In each pole of a circuit breaker a rocker guides the pin that drives the contact lever, and passes a trip on to the other pole. Positions are (x, y) in mm from its stud; z runs across from the contact lever's middle.

- Stud: 2 diameter; a boss ends at z = 5.1
- Drive pin: 1.2 diameter, at (−4.6, 9.5) closed and (0, 10.6) open, 25.7° clockwise; presses toward the stud with 7 N
- Contact lever: up to z = 0.75
- Contact spring: 4.4 diameter, lies along x at y = 4.8 and reaches z = 2.2
- Trip lever's dog: 2.4 diameter, at (−3, −5.2), up to z = 2.5; to be met after 13.7° of opening and driven 12° further, with 39 N mm
- Fixed post: 1.6 wide, top at (8.6, −0.2), its corners rounded to 0.7; must catch any overshoot past open
- 2,000,000 a year, inside a closed case

Three jobs round one stud give three arms: one to the drive pin, one to the dog and one to the post.

The contact spring lies in the way of the first. That arm therefore starts at z = 2.5, 0.3 mm above the spring, and is only 1.4 mm thick. A rib backs it up to 8.6 mm from the stud. At the pin it thickens again to 2.95 mm, where 7 N over 1.2 × 2.95 mm is 2 MPa.

The dog's arm is 2.4 mm wide and 2.95 mm thick. A torque of 39 N mm is 6.5 N at 6 mm, which bends it at the hub's edge by 6.5 × 4 / 2.8 = 9 MPa. The third arm stops about 0.15 mm above the post's rounded top when open, so it touches only on overshoot.

Glass-filled PBT takes up little moisture, so bores with 0.1 mm of play stay free. All steps face along the stud, which lets it be injection moulded flat.

CAD program (OpenSCAD, mm):

```openscad
// Rocker, drawn with the contacts closed. Guides the drive pin (COUPLER_D) and the contact lever; its tail catches the lever's overshoot on the fixed post.

$fn = 96;

function polar(length, angle) = length * [cos(angle), sin(angle)];
function bearing(way) = (atan2(way.y, way.x) + 360) % 360;
function turn(v, angle) = polar(norm(v), bearing(v) + angle);

// The pin that two links share, on the left of the line from a to b.
function meet(a, from_a, b, from_b) =
    let (span = norm(b - a))
    a + polar(from_a, bearing(b - a) + acos((from_a^2 + span^2 - from_b^2) / (2 * from_a * span)));

MODULE = 17.5;
DRAFT = 0.6;
PLAY = 0.2;
PIN_PLAY = 0.1;
SIDE = MODULE / 2;
AXLE = [0, 63.3];
PIN_D = 2;
THROW = 74;
CRANK_R = 7.2;
CRANK_ANGLE = 202;
LINK_L = 5;
LINK_ANGLE = 222;
COUPLER_L = 6;
KNEE_SET = 3;
STUD = [-10, 43.5];
CRANK = AXLE + polar(CRANK_R, CRANK_ANGLE);
KNEE = CRANK + polar(LINK_L, LINK_ANGLE);
EYE = KNEE + polar(COUPLER_L, LINK_ANGLE + KNEE_SET);
EYE_OFF = meet(STUD, norm(EYE - STUD), AXLE + polar(CRANK_R, CRANK_ANGLE + THROW), norm(EYE - CRANK));
SWING = bearing(EYE - STUD) - bearing(EYE_OFF - STUD);
COUPLER_D = 1.2;
ROCKER_ARM = 3.4;
POST = [-1.4, 42.5];
POST_D = 1.6;
DOG = [-13, 38.3];
DOG_D = 2.4;
CARRY_ON = 12;
eps = 0.01;

eye = EYE - STUD;
tail = turn(POST + [0, (POST_D + ROCKER_ARM) / 2 + PLAY] - STUD, SWING);
driver = turn(DOG - STUD + polar(DOG_D - 0.06, bearing(DOG - STUD) + 100), SWING - CARRY_ON);

// Heights of the rocker's steps
face = 0.95;
over_spring = 2.5;
back = 3.9;
rib = 5;

HUB_D = 4.2;
EYE_HUB_D = 3.2;

// A round-ended bar from the pivot to the point end.
module slot(d, end) {
    rotate(bearing(end))
        hull() {
            circle(d = d);
            translate([norm(end), 0]) circle(d = d);
        }
}

module prism(start, end) {
    translate([0, 0, start]) linear_extrude(end - start) children();
}

// The pivot's hub, widest at over_spring; it narrows towards both ends.
module hub() {
    r = HUB_D / 2;
    rotate_extrude()
        polygon([
            [0, face],
            [r - (over_spring - face) * tan(DRAFT), face],
            [r, over_spring],
            [r - (rib - over_spring) * tan(DRAFT), rib],
            [0, rib]
        ]);
}

module rocker() {
    difference() {
        union() {
            prism(face, back) {
                slot(ROCKER_ARM, tail);
                slot(DOG_D, driver);
            }
            prism(over_spring, back) slot(ROCKER_ARM, eye);
            prism(back - eps, rib) slot(ROCKER_ARM, eye * 0.65);
            hub();
            prism(face, over_spring + eps) translate(eye) circle(d = EYE_HUB_D);
        }
        prism(0, SIDE) circle(d = PIN_D + PIN_PLAY);
        prism(0, SIDE) translate(eye) circle(d = COUPLER_D + PIN_PLAY);
    }
}

rocker();
```
